A sprung arm presses a measuring wheel on a rope under the sea, and two side plates form it, their inner faces 65 mm apart in a pocket 88 mm wide. Take the pivot as datum and the line to the wheel's axle as x. The pivot bush has a 12 mm spigot; the axle, held by M6 end screws, is at x = 95. A sensor with an M8 × 1 body must look at the wheel's magnet ring at x = 71. A fixed 8 mm pin, 20 mm from the pivot straight toward the rope, has to stop the arm at 6° and 62° to the rope. A 4 mm spring wire hooks in at x = 19.9, 4.2 mm off the line on the side away from the rope, with up to 6 N·m. Each arm also needs a seat for a zinc button on an M4 screw. Eight plates a year.

Both plates are one pattern, with every hole and slot cut right through, so there is one program and one spare. Each is milled from 10 mm aluminium and black anodised, which leaves 1.5 mm to the pocket's side.

The stop is an arc slot at 20 mm radius, 8.8 mm wide, whose ends meet the 8 mm pin at 6° and 62°. A lobe round the pivot carries the slot with 3.4 mm of metal outside it at the thinnest. The same lobe holds a 4.5 mm wide slot for the spring's hook, long enough to take the wire's bend; 2.2 mm of metal is left between the two slots.

From there a 16 mm neck runs to the axle. It leaves 4 mm on each side of the sensor's thread, which is fine-pitched so the gap to the magnet can be set and locked with a nut. The M4 hole for the zinc is at x = 42, in the free length of the neck. Its thread and the seats of the axle's screws are masked from the anodising, which would cut the zinc off from the plates. The pivot hole is reamed to 12 mm for a pressed bush.

The model, in build123d:

```python
"""Reader link."""

import math
from collections import namedtuple
from build123d import *

PITCH = {3: 0.5, 4: 0.7, 5: 0.8, 6: 1.0, 8: 1.25, 10: 1.5}
ROPE_D = 160
PIVOT_R = 136
PIVOT_D = 8
ARM_L = 80
ARM_IN = 68
LINK_T, LINK_ROOT_R, LINK_TIP_R, LINK_NECK, LINK_BLEND, LINK_AXLE_HOLE = 10, 12, 11, 16, 6.5, 6.2
LINK_TAIL = (24, 125)
READER_LINK_ANODE_AT = 42
STOP_R, STOP_SLOT, LINK_LOBE_R, LINK_HOOK_R = 20, 8.8, 8.5, 6.5  # a second pin like the pivot crosses both links
ARM_FOLLOW = 1
ROLLER_WAIST_D = 34
SPRING_R = 12.5
SPRING_AIM = -55
SPRING_HOOK_AT = 16
SPRING_HOOK_R = 8
SPRING_SLOT = 4.5
SLEEVE_SEAT_D = 12
ARM_DROP = PIVOT_R - (ROPE_D + ROLLER_WAIST_D) / 2
ARM_ANGLE, ARM_SET = (math.degrees(math.asin(drop / ARM_L)) for drop in (ARM_DROP, ARM_DROP + ARM_FOLLOW))
MAGNET_D = 56
MAGNET_BORE = 40
WHEEL_ARM_L = 95
WHEEL_OUT, WHEEL_IN = 6, 62  # from where it lies on the rope, the wheel gives way by 29 and reaches in by 45
READER_PITCH = 1
READER_AT = WHEEL_ARM_L - (MAGNET_D + MAGNET_BORE) / 4
WHEEL_ANGLE = math.degrees(math.asin(ARM_DROP / WHEEL_ARM_L))
UP = (Align.CENTER, Align.CENTER, Align.MIN)
Bore = namedtuple("Bore", "at along d depth kind blind pitch", defaults=("drill", False, None))


def at(origin, z=(0, 0, 1), x=None):
    return Plane(origin, x_dir=x, z_dir=z).location


def polar(r, degrees):
    return r * math.cos(math.radians(degrees)), r * math.sin(math.radians(degrees))


def drill(bores):
    """Cuts holes into the part that is being built."""
    for b in bores:
        with Locations(at(b.at, b.along)):
            Cylinder(b.d / 2, b.depth, align=UP, mode=Mode.SUBTRACT)
            if b.kind == "tap" and b.blind:
                pitch = b.pitch or PITCH[b.d]
                Cylinder((b.d - pitch) / 2, b.depth + 3 * pitch, align=UP, mode=Mode.SUBTRACT)


def wrapped(*discs):
    """The outline of a band drawn counter-clockwise round discs (x, y, r); r = 0 is a sharp corner."""
    lines = []
    for (x0, y0, r0), (x1, y1, r1) in zip(discs, discs[1:] + discs[:1]):
        out = math.atan2(y1 - y0, x1 - x0) - math.acos((r0 - r1) / math.hypot(x1 - x0, y1 - y0))
        lines.append([(x + r * math.cos(out), y + r * math.sin(out)) for x, y, r in ((x0, y0, r0), (x1, y1, r1))])
    with BuildSketch() as shape:
        with BuildLine():
            for (a, b), (c, _), disc in zip(lines, lines[1:] + lines[:1], discs[1:] + discs[:1]):
                line = Line(a, b)
                if disc[2]:
                    TangentArc(b, c, tangent=line % 1)
        make_face()
    return shape.sketch


def on_spring_arm(s):
    """A point s along the tangent on which a spring leaves its coil for the link."""
    return Vector(polar(SPRING_R, SPRING_AIM + 90)) + Vector(polar(s, SPRING_AIM))


SPRING_HOOK = on_spring_arm(SPRING_HOOK_AT)
HOOK_SLOT_ENDS = (on_spring_arm(SPRING_HOOK_AT - SPRING_HOOK_R + 1), SPRING_HOOK)
READER_HOOK_ENDS = [p.rotate(Axis.Z, ARM_ANGLE - WHEEL_ANGLE) for p in HOOK_SLOT_ENDS]  # the points above suit the tool's 80 mm roller arms; this arm lies flatter on the rope, so they are turned for the same spring
LINK_BORES, READER_LINK_BORES = (
    [Bore((0, 0, LINK_T), (0, 0, -1), SLEEVE_SEAT_D, LINK_T, "ream"), Bore((length, 0, LINK_T), (0, 0, -1), LINK_AXLE_HOLE, LINK_T)] for length in (ARM_L, WHEEL_ARM_L))
LINK_ANODE_BORE, READER_ANODE_BORE = (Bore((*p, LINK_T), (0, 0, -1), 4, LINK_T, "tap") for p in (polar(*LINK_TAIL), (READER_LINK_ANODE_AT, 0)))
READER_BORE = Bore((READER_AT, 0, LINK_T), (0, 0, -1), 8, LINK_T, "tap", pitch=READER_PITCH)
READER_LOBE = [(SPRING_HOOK.X, SPRING_HOOK.Y, LINK_HOOK_R), *[(*polar(STOP_R, 90 - a), LINK_LOBE_R) for a in (ARM_IN, (ARM_IN + WHEEL_OUT) / 2, WHEEL_OUT)]]
Arm = namedtuple("Arm", "length angle out inward lobe hook")
WHEEL_ARM = Arm(WHEEL_ARM_L, WHEEL_ANGLE, WHEEL_OUT, WHEEL_IN, READER_LOBE, READER_HOOK_ENDS)


def link_outline(arm):
    """A neck between the tip and a lobe round pivot, hook and slot."""
    lobe = wrapped((0, 0, LINK_ROOT_R), *arm.lobe)
    with BuildSketch() as shape:
        add(lobe)
        Rectangle(arm.length, LINK_NECK, align=(Align.MIN, Align.CENTER))
        with Locations((arm.length, 0)):
            Circle(LINK_TIP_R)
        fillet([v for v in shape.vertices() if abs(abs(v.Y) - LINK_NECK / 2) < 1e-4], LINK_BLEND)
    return shape.sketch


def hook_slot(arm):
    return wrapped(*[(p.X, p.Y, SPRING_SLOT / 2) for p in arm.hook])


def link_slot(arm):
    """The stop pin meets one end when the arm is in, the other when it is out."""
    play = math.degrees((STOP_SLOT - PIVOT_D) / 2 / STOP_R)
    with BuildSketch() as slot:
        SlotArc(Edge.make_circle(STOP_R, start_angle=90 - arm.inward + play, end_angle=90 - arm.out - play), STOP_SLOT)
    return slot.sketch


arm = WHEEL_ARM
bores = [*READER_LINK_BORES, READER_ANODE_BORE, READER_BORE]

with BuildPart() as link:
    extrude(link_outline(arm), LINK_T, dir=(0, 0, 1))
    extrude(link_slot(arm), LINK_T, dir=(0, 0, 1), mode=Mode.SUBTRACT)
    extrude(hook_slot(arm), LINK_T, dir=(0, 0, 1), mode=Mode.SUBTRACT)
    drill(bores)

result = link.part
```
